- Body of a robot arm joint. It holds motor, gear, brake and electronics, and carries the next link on a side port.
- Datum: joint axis z, output toward −z; the port points along +x, centred on z = 0.
- Output end: shaft seal 112 across, z −53 to −48; gear stack 110 across, seated at −21, twelve M4 on a 102 circle; stator 90 across, −15.5 to 1.5, leads at radius 38 toward +x, clocked by a 2 mm pin from that side at z = −2; bearing 37 across, 5.5 to 12.5, with a wave washer between it and a shoulder at 13.5.
- Cap end: plate 107 across at z = 15, four M3 on a 100 circle; 4 mm brake pin at radius 48, 90° from the port. A removable cap covers the electronics.
- Port face at x = 70.5: pilot 90 × 6.5, ten M4 on a 100 circle; an M3 alignment screw at x = 66.2 goes in radially from the neck's +z side and enters a notch in the pilot.
- Torque: 150 N m peak, 212 in an emergency stop.
- IP54, with hands nearby.
- 4,500 a year.

Three openings meet inside this body, and 4,500 a year pays for a metal die, so I cast it in A356 with a straight slide from each opening and 1.5° of draft. Seats get at least 1 mm of stock. Those for seal, gear, stator and bearing are bored in one chucking, which keeps motor and gear in line.

The barrel is 118 mm across, leaving 4 mm round the gear and 3 mm round the seal. The port's neck is 116 mm, so the M4 threads have 6 mm of metal outside them.

The cap's rim slants 22°. It passes over the neck on the port side and drops to z = 12.7 opposite, where the electronics can be reached from the side. Ribs 8 mm wide rise beside the motor's barrel to take the plate screws and guide the brake pin. A 16 × 10 mm window lets the motor leads out toward the port. The neck's blend grows from 7 mm above and below to 26 mm at the flanks.

The part in CadQuery (millimetres):

```python
"""Large housing."""

from math import cos, dist, pi, radians, sin, sqrt, tan
import cadquery as cq

barrel_d, neck_d, wall, blend = 118, 116, 3.2, (7, 26)  # housing; its blend's least and greatest radius
port, mouth, rim = 70.5, -58.5, 36.5  # port face; the housing's two ends
crown = 63  # cap
flange_t, thread, coupling_circle, coupling_pitch, coupling_screw = 3, 4, 100, 30, 12  # output flange and its screws
key_at = 4.3  # alignment screw
spigot_d, spigot_h = 90, 6.5  # the flange's pilot
mouth_d, seal = 112, -48  # lip seal
gear_d, gear, gear_circle, gear_screws, gear_screw = 110, -58, 102, 12, 30  # strain wave gear unit
spline_w = 14  # its circular spline
race_w, hat_t = 15.5, 3.5  # its crossed roller bearing and flexspline
rear = (25, 37, 7)  # motor shaft's rear bearing: bore, outside, width
plate_t, floor, deck, motor_wall = 3, -7.5, 15, 3  # bearing plate; foot, top and wall of the motor's barrel
stator_d, stack = 90, (-15.5, 1.5)  # motor
brake_at = 48  # brake pin
cooler_d = 107  # cooling plate
post_circle, posts = 100, (30, 120, 240, 330)  # the ribs that it is screwed to
window = (16, 10, 8, 34.5)  # width, height, z and inner end of the leads' window
LIP = 1.5  # the shoulder behind a bearing's outer ring
race = gear + spline_w + 1  # front of the output bearing's outer ring
hat = race + race_w + hat_t  # back of the gear unit
shelf = hat + plate_t
roof = deck - LIP - rear[2]  # of the motor's room
coupling_angles = [a for a in range(coupling_pitch, 360, coupling_pitch) if a != 180]
RIM_SLANT, STOCK, DRAFT = 22, 1, 1.5
RIB_W, ROOT_R = 8, 1.8
STATOR_PIN, STATOR_PIN_L, STATOR_PIN_AT, STATOR_PIN_IN = 2, 5, -2, 1  # a dowel stands so far into the stator's groove, and clocks the leads under their window
PILOT = 0.1
SLIP = 0.02
BRAKE_ANGLE = 90
PIN_D = 4
PIN_FOOT = 11
SPRING_D = 5
SPRING_FITTED = 4.5
PITCH = {3: 0.5, 4: 0.7}


def polar(r, angle):
    return (r * cos(radians(angle)), r * sin(radians(angle)))


def taper(length, angle=DRAFT):
    """What a diameter loses to draft over a length."""
    return 2 * length * tan(radians(angle))


def outline(*corners):
    """Half section of a round piece as (r, z), from corners (diameter, z) or (diameter, z, chamfer)."""
    spots, points = [(c[0] / 2, c[1]) for c in corners], []
    for k, (corner, p) in enumerate(zip(corners, spots)):
        sides = (spots[k - 1], spots[(k + 1) % len(spots)])
        points += [tuple(a + (b - a) * corner[2] / dist(p, q) for a, b in zip(p, q)) for q in sides] if len(corner) > 2 else [p]
    return points


def turned(*corners):
    return cq.Workplane("XZ").polyline(outline(*corners)).close().revolve(360, (0, 0, 0), (0, 1, 0))


def closed_spline(points):
    return cq.Wire.assembleEdges([cq.Edge.makeSpline(points, periodic=True, parameters=list(range(len(points) + 1)))])


def tapped(part, plane, points, thread, depth):
    """Cuts blind threads, each with its core hole running on past the thread."""
    pitch = PITCH[thread]
    return part.copyWorkplane(cq.Workplane(plane)).pushPoints(points).cboreHole(thread - pitch, thread, depth, depth + 2.5 * pitch)


housing_port = cq.Plane(origin=(port, 0, 0), xDir=(0, 0, 1), normal=(1, 0, 0))
KEY_SEAT = 1.2


def neck():
    """The side port, running into the barrel with a blend that is tight above and below and wide at the flanks."""
    rows = [[] for _ in range(9)]
    for k in range(72):
        a = k * pi / 36 + 0.3 * sin(k * pi / 18)
        ball = blend[0] + (blend[1] - blend[0]) * sin(a) ** 2
        off_neck = cq.Vector(0, sin(a), cos(a))
        centre = off_neck * (neck_d / 2 + ball)
        centre = centre + cq.Vector(sqrt((barrel_d / 2 - 0.12 + ball) ** 2 - centre.y ** 2), 0, 0)
        off_barrel = cq.Vector(centre.x, centre.y, 0).normalized()
        arc = [centre - (off_neck * (6 - f) + off_barrel * f).normalized() * ball for f in range(7)]
        for row, p in zip(rows, [off_neck * (neck_d / 2) + cq.Vector(port + STOCK, 0, 0), *arc, cq.Vector(0, arc[-1].y, arc[-1].z) * 0.9]):
            row.append(p)
    wires = [closed_spline(row) for row in rows]
    faces = [cq.Face.makeFromWires(wires[0]), cq.Face.makeFromWires(wires[-1])]
    for run in (wires[:2], wires[1:8], wires[7:]):
        faces += [face for face in cq.Solid.makeLoft(run).Faces() if face.geomType() != "PLANE"]
    return cq.Solid.makeSolid(cq.Shell.makeShell(faces)).fix()


def housing_skin():
    top = [(x, rim + x * tan(radians(RIM_SLANT))) for x in (port, -barrel_d)]
    room = cq.Workplane("XZ").polyline([(-barrel_d, mouth), (port, mouth), *top]).close().extrude(barrel_d, both=True)
    barrel = cq.Workplane("XY").circle(barrel_d / 2).extrude(0.75 * barrel_d, both=True).rotate((0, 0, 0), (0, 0, 1), 180)
    return barrel.union(cq.Workplane(obj=neck())).intersect(room)


def room_d(z):
    """The cast room under the cap narrows with its draft."""
    return barrel_d - 2 * wall - taper(neck_d / 2 + 5 - z)


def gear_core():
    """The die's slide from the output end"""
    z0, z1, z2, z3 = mouth - STOCK, shelf - STOCK, roof - STOCK, deck + STOCK
    gear, motor, shaft = (d - 2 * STOCK for d in (gear_d, stator_d - 2, rear[1] - 3))
    return turned((0, z0), (gear, z0), (gear - taper(z1 - z0), z1, 1), (motor, z1, 1), (motor - taper(z2 - z1), z2, 1),
                  (shaft, z2, 1), (shaft - taper(z3 - z2), z3), (0, z3))


def cap_core():
    """The slide from the cap end: the room round the motor's barrel, crossed by five ribs"""
    top_z, top, barrel = deck + STOCK, crown + 15, stator_d + 2 * motor_wall
    core = turned((0, top_z), (barrel, top_z), (barrel + taper(top_z - floor), floor), (room_d(floor), floor), (room_d(top), top), (0, top))
    core = core.edges("<Z").fillet(ROOT_R)
    height = top_z - floor + 1
    rib = (
        cq.Workplane("XY", origin=(post_circle / 2 + 2, 0, floor - 1))
        .rect(2 * RIB_W + taper(height), RIB_W + taper(height))
        .workplane(offset=height)
        .rect(2 * RIB_W, RIB_W)
        .loft()
    )
    for a in (*posts, BRAKE_ANGLE):
        core = core.cut(rib.rotate((0, 0, 0), (0, 0, 1), a))
    return core


def port_core():
    """The slide through the port, which meets the room under the cap"""
    r, reach, dam = spigot_d / 2 - STOCK, port + STOCK, floor + 3
    core = (
        cq.Workplane("XZ")
        .polyline([(0, 0), (reach, 0), (reach, -r), (0, taper(reach) / 2 - r)])
        .close()
        .revolve(360, (0, 0, 0), (1, 0, 0))
    )
    return core.cut(turned((0, mouth), (barrel_d + 0.6, mouth), (barrel_d + 0.6, dam - 0.3), (room_d(dam), dam), (room_d(crown), crown), (0, crown)))


def housing_bore():
    """Seal seat, gear seat, shelf, stator seat and rear bearing seat, bored in one chucking"""
    return turned((0, mouth), (mouth_d + 0.8, mouth), (mouth_d, mouth + 0.8), (mouth_d, seal), (gear_d, seal, 0.2), (gear_d, shelf),
                  (stator_d, shelf, 0.5), (stator_d, stack[1]), (stator_d - 2, stack[1]), (stator_d - 2, roof),
                  (rear[1] + SLIP, roof, 0.4), (rear[1] + SLIP, deck - LIP), (rear[1] - 3, deck - LIP), (rear[1] - 3, deck + STOCK), (0, deck + STOCK))


def port_bore():
    bore = turned((0, 0), (spigot_d + 1, 0), (spigot_d, -0.5), (spigot_d, -spigot_h - 0.5), (0, -spigot_h - 0.5))
    return cq.Workplane(obj=bore.val().moved(housing_port.location))


part = housing_skin()
for core in (gear_core, cap_core, port_core):
    part = part.cut(core())
part = part.cut(housing_bore()).cut(port_bore())
part = part.cut(cq.Workplane("XY", origin=(0, 0, deck)).circle((cooler_d + PILOT) / 2).extrude(2 * STOCK))

wide, high, z, end = window  # the motor's leads go ahead of the stator, clear of its glued seat, and turn out to the port in here
part = part.cut(cq.Workplane("YZ", origin=(end, 0, z)).slot2D(wide, high).extrude(port - end))

# gear screws
under_shelf = cq.Plane(origin=(0, 0, shelf), xDir=(1, 0, 0), normal=(0, 0, -1))
gear_angles = [(k + 0.5) * 360 / gear_screws for k in range(gear_screws)]
part = tapped(part, under_shelf, [polar(gear_circle / 2, a) for a in gear_angles], thread, race + gear_screw - shelf + 1.2)

# cooling plate screws
on_deck = cq.Plane(origin=(0, 0, deck), xDir=(1, 0, 0), normal=(0, 0, 1))
part = tapped(part, on_deck, [polar(post_circle / 2, a) for a in posts], 3, 7.5)

# brake spring seat and brake pin guide
part = (
    part.copyWorkplane(cq.Workplane(on_deck))
    .pushPoints([polar(brake_at, BRAKE_ANGLE)])
    .cboreHole(PIN_D, SPRING_D + 0.5, SPRING_FITTED, PIN_FOOT + 0.5)
)

# stator pin
part = (
    part.copyWorkplane(cq.Workplane("YZ", origin=(stator_d / 2 - STATOR_PIN_IN + STATOR_PIN_L, 0, STATOR_PIN_AT)))
    .pushPoints([(0, 0)])
    .hole(STATOR_PIN, STATOR_PIN_L + 1)
)

# coupling screws
part = tapped(part, housing_port, [polar(coupling_circle / 2, a) for a in coupling_angles], thread, coupling_screw - flange_t + 0.7)

# alignment screw and its seat
part = (
    part.copyWorkplane(cq.Workplane("XY", origin=(port - key_at, 0, neck_d / 2 + 4)))
    .pushPoints([(0, 0)])
    .cboreHole(3, 6.2, 4 + KEY_SEAT, 4 + (neck_d - spigot_d) / 2 + 0.2)
)

result = part
```
